- This strut runs along the forearm of a hand exoskeleton and takes the pull of the little finger's two air muscles.
- Datum: the finger mechanism's pivot; x forward, z up.
- Front: a bracket with a 13.6 mm gap holds it by two M3 screws at (−40, 0.5) and (−19, 5), through spacers 5.04 mm across. The bracket's floor is at z −6.3; screw ends rise from it to −3.5 at x −23 and −13.
- M3 cross rods at (−101, −5.5) and (−138.5, 4) tie it to the next bar, 14 mm away. The rear rod's spacers, 7 mm across, touch the back of the anchor plate.
- The muscles' anchor plate fills x −127 to −135 and pushes forward on the bar. Its opening is 6.8 mm wide, from z −0.15 to 10.15.
- A hose holder at x −197 to −203 has an opening from z −0.15 to 4.15.
- Pull: 130 N at work, 210 N if jammed, along a line from z 26 at x −116, where the muscles leave their plugs, to about z 45 over the pivot.
- Five a year.

The pull passes well above the bar, so bending decides its depth. All the interfaces lie in one plane, so a flat profile does: 6 mm acetal, laser-cut, with no bends.

At the front rod the pull is 31 mm above the bar's middle. I make the bar 19.5 mm deep there: 210 × 31 / 380 = 17 MPa in bending, or about 20 MPa with compression and the rod's hole. At 130 N it is near 12 MPa. The two hollows in the top edge and the long one below have 15 mm radii, to keep notches out of the pressed and stretched edges.

Behind, the bar narrows to a tenon through the anchor plate. The shoulder in front of it, from z −3 to 15, takes the push. The pull passes about 9 mm above the shoulder's top, so the plate also tips forward over it and bears back on the rear rod's spacers, 11 mm below that top: 210 × 9 / 11 = 170 N. The tenon carries this at 170 / (6 × 6.8) = 4 MPa beside the rod's hole. The tenon runs on as a thin tail to the hose holder.

At the front the lower edge steps up from −5.8 to −1, which clears the floor's screw ends by 2.5 mm. The two 5 mm holes grip the spacers by 0.04 mm. A laser's holes are tapered and can be 0.1 mm out, so these two are cut at 4.7 mm and reamed to 5.

The part in FreeCAD (millimetres):

```python
"""Little bar, the straight one of four: its two bends come out at 0 degrees.

X counts forward from the front rod, 101 behind the finger mechanism's pivot; Y counts up from that pivot, and Z runs through the thickness.
"""

import FreeCAD as App
import Part
from FreeCAD import Vector
from math import sin, tan

FINGER_X = 0
FINGER_RISE = 0
M3_HOLE = 3.2
BLACK_T = 6
BAR_SCREWS = ((-40, 0.5), (-19, 5))
FLOOR_SCREWS = (-23, -13)
BAR_BEND_X, BAR_FRONT = -94, (-46, -14)
KINK_X, KINK_BOTTOM, KINK_TOP, KINK_R = -101, -12.5, 7, 15
BAR_TOPS = (14, 16)  # at the front bend and at the nose, over the finger's pivot
BAR_HEEL, BAR_SOLE = -5.8, -1
PEAK_Z, SHOULDER_Z = 15, -3
BAR_EDGE, BAR_STEP = 5, 4  # edge distance and run of a step
TENON_Z = (0, 10)
TAIL_TOP = 4
BAR_SEAT = 5
WASHER_D = 7
FRONT_ROD = (KINK_X, -5.5)
ANCHOR_X = -127
ANCHOR_T = 8
REAR_ROD = (ANCHOR_X - ANCHOR_T - WASHER_D / 2, 4)
SADDLE_X = -197


def cornered(corners):
    """The outline through corners (x, y) or (x, y, radius)."""
    points = [Vector(corner[0], corner[1], 0) for corner in corners]
    bends = []
    for i, corner in enumerate(corners):
        point = points[i]
        if len(corner) == 2:
            bends.append((point,))
            continue
        radius = corner[2]
        back = (points[i - 1] - point).normalize()
        ahead = (points[(i + 1) % len(points)] - point).normalize()
        half = back.getAngle(ahead) / 2
        reach = radius / tan(half)
        middle = (back + ahead).normalize() * (radius / sin(half) - radius)
        bends.append((point + back * reach, point + middle, point + ahead * reach))
    edges = []
    for i, bend in enumerate(bends):
        edges.append(Part.LineSegment(bends[i - 1][-1], bend[0]).toShape())
        if len(bend) == 3:
            edges.append(Part.Arc(*bend).toShape())
    return Part.Face(Part.Wire(edges))


def bar_blank():
    """Both edges are level across the bends, and every hollow between the tenon and the nose has a radius."""
    valley, knee = BAR_BEND_X - KINK_X, FINGER_X + BAR_FRONT[0] - KINK_X
    rise, (knee_top, nose_top) = FINGER_RISE, BAR_TOPS
    pivot = knee - BAR_FRONT[0]
    shoulder, tenon_end, tail_end = ANCHOR_X - KINK_X, REAR_ROD[0] - BAR_EDGE - KINK_X, SADDLE_X - BLACK_T - 1 - KINK_X
    nose, step = pivot + BAR_FRONT[1], pivot + FLOOR_SCREWS[0] - BAR_EDGE
    # the outer bars run on to the hose saddle
    tail = [(SADDLE_X + 1 - KINK_X, TAIL_TOP, 4), (tail_end, TAIL_TOP, 1), (tail_end, TENON_Z[0], 1)]
    return cornered([(tenon_end, TENON_Z[1], 2), *tail, (shoulder, TENON_Z[0]), (shoulder, SHOULDER_Z), (-BAR_EDGE, KINK_BOTTOM, 6), (valley, KINK_BOTTOM),
                     (knee - BAR_STEP, rise + BAR_HEEL, KINK_R), (step - BAR_STEP, rise + BAR_HEEL, 3), (step + BAR_STEP / 2, rise + BAR_SOLE, 3), (nose, rise + BAR_SOLE, 2),
                     (nose, rise + nose_top, 3), (knee, rise + knee_top), (valley + BAR_STEP, KINK_TOP, KINK_R), (-BAR_STEP, KINK_TOP, KINK_R),
                     (shoulder + BAR_STEP, PEAK_Z, 3), (shoulder, PEAK_Z), (shoulder, TENON_Z[1])])


def bar_holes():
    return [((x - KINK_X, z), M3_HOLE) for x, z in (FRONT_ROD, REAR_ROD)] + [((FINGER_X + x - KINK_X, FINGER_RISE + z), BAR_SEAT) for x, z in BAR_SCREWS]


bar = bar_blank().extrude(Vector(0, 0, BLACK_T))
for (x, y), d in bar_holes():
    bar = bar.cut(Part.makeCylinder(d / 2, BLACK_T + 2, Vector(x, y, -1)))

result = bar
Part.show(result)
```
